In this valve actuator a spring lock sits between the drive and the slower gears. The shaft wanted here carries the lock and passes its torque on to the next wheel. Heights are in mm from the top of the lower bush's flange.

- Lower bush: 6 bore, 4 long, below 0. The flange carries the shaft.
- Next wheel: module 0.6, 51 teeth, profile shift -0.4, 20° pressure angle, from 0.5 to 5.5, with its axis 18.9 mm away.
- Lock dog: from 6.1 to 17.1. It turns with the shaft, through a 6.06 mm bore with a flat 2.54 mm from the axis.
- Lock wheel: 5.04 bore, from 17.1 to 28.3. It rests on the dog and must turn freely on the shaft.
- Upper bush: 5 bore, from 28.5 to 33.5.

Dog and wheel are dropped on from above. Torque is at most 2.53 N m, either way. The shaft makes about 11 turns a stroke for 16,000 strokes, in grease. 5,000 a year.

About 176,000 turns (11 x 16,000) under load wear a small pinion, so the shaft is 16MnCr5, hobbed and case-hardened. The teeth carry 2.53 N m / 3.6 mm = 700 N.

The centre distance gives 12 teeth. A profile shift of +0.4 keeps them from being undercut and balances the wheel's -0.4. They are 6.1 mm long and overlap the 5 mm wheel at both ends. Their root is 6.18 mm across, just above the 5.96 mm shaft on either side, so the hob can run out without marking it.

Above the pinion the shaft only gets thinner, so everything drops on from the top. The pinion's upper face carries the dog, and a flat 2.5 mm from the axis turns it. Taking only the 5.48 mm circle inside that section, 2.53 N m gives 78 MPa.

The step down to 4.96 mm comes 0.2 mm below the dog's top. The free wheel therefore rests on the dog and can't bind on the shaft's shoulder.

The model, in OpenSCAD:

```openscad
// Lock shaft, upright. The top of the lower bush's flange is at z = 19.5.

$fn = 96;

PLAY = 0.04;
FIRST_MESH = [0.6, 12];  // module, teeth
SHIFT = 0.4;
THINNING = 0.06;
SHAFT_EDGE = 0.3;
PINION_Z = [19.5, 25.6];
LOCK_Z = 36.6;
SMALL_BUSH_D = 6;
CLUTCH_D = 6;
CLUTCH_END_D = 5;
FLAT = 2.5;
DECK_Z = 48;
DECK_T = 3;

DECK_TOP = DECK_Z + DECK_T;
LOW_Z = PINION_Z[0] - 3.7;
CLUTCH_END_Z = LOCK_Z - 0.2;
TOP_Z = DECK_TOP + 2;
eps = 0.01;

function polar(r, angle) = r * [cos(angle), sin(angle)];

function tip_d(module_size, teeth, shift = 0) = module_size * (teeth + 2 + 2 * shift);

// A round boss, d across, from z0 to z1.
module rounds(d, z0, z1) {
    translate([0, 0, z0])
        cylinder(d = d, h = z1 - z0);
}

// Involute outline, 20 degrees, with a tooth toward +x.
module gear(module_size, teeth, shift = 0, addendum = 1, flank_steps = 12, root_steps = 16) {
    pitch = module_size * teeth / 2;
    base = pitch * cos(20);
    root = pitch + module_size * (shift - 1.25);
    tip = pitch + module_size * (shift + addendum);
    step = 360 / teeth;

    function involute(r) = let (a = acos(min(1, base / r))) tan(a) * 180 / PI - a;
    function half(r) = (PI / 2 + 2 * shift * tan(20) - THINNING) / teeth * 180 / PI
        + involute(pitch) - involute(r);

    low = max(base, root + 0.28 * module_size);
    radii = [for (i = [0 : flank_steps]) low + (tip - low) * pow(i / flank_steps, 2)];

    // The arc between two teeth, through the root circle
    gap = step / 2 - half(low);
    w = low * sin(gap);
    sag = low * cos(gap) - root;
    root_r = (w * w + sag * sag) / (2 * sag);
    sweep = atan2(w, root_r - sag);

    polygon([
        for (k = [0 : teeth - 1])
            let (a = k * step, mid = a + step / 2)
            each concat(
                [for (i = [0 : flank_steps]) polar(radii[i], a - half(radii[i]))],
                [for (i = [flank_steps : -1 : 0]) polar(radii[i], a + half(radii[i]))],
                [for (i = [1 : root_steps - 1])
                    polar(root + root_r, mid)
                        - polar(root_r, mid + sweep * (1 - 2 * i / root_steps))]
            )
    ]);
}

module pinion() {
    translate([0, 0, PINION_Z[0]])
        linear_extrude(PINION_Z[1] - PINION_Z[0])
            intersection() {
                circle(d = tip_d(FIRST_MESH[0], FIRST_MESH[1], SHIFT));
                gear(FIRST_MESH[0], FIRST_MESH[1], SHIFT, addendum = 1.05);
            }
}

module lower_journal() {
    d = SMALL_BUSH_D - PLAY;
    hull() {
        rounds(d - 2 * SHAFT_EDGE, LOW_Z, PINION_Z[0] + eps);
        rounds(d, LOW_Z + SHAFT_EDGE, PINION_Z[0] + eps);
    }
}

module clutch_seat() {
    difference() {
        rounds(CLUTCH_D - PLAY, PINION_Z[1] - eps, CLUTCH_END_Z);
        translate([FLAT, -4, PINION_Z[1] - 2 * eps])
            cube([4, 8, LOCK_Z - PINION_Z[1] + 2 * eps]);
    }
}

module upper_end() {
    d = CLUTCH_END_D - PLAY;
    hull() {
        rounds(d, CLUTCH_END_Z - eps, TOP_Z - SHAFT_EDGE);
        rounds(d - 2 * SHAFT_EDGE, CLUTCH_END_Z - eps, TOP_Z);
    }
}

union() {
    lower_journal();
    pinion();
    clutch_seat();
    upper_end();
}
```
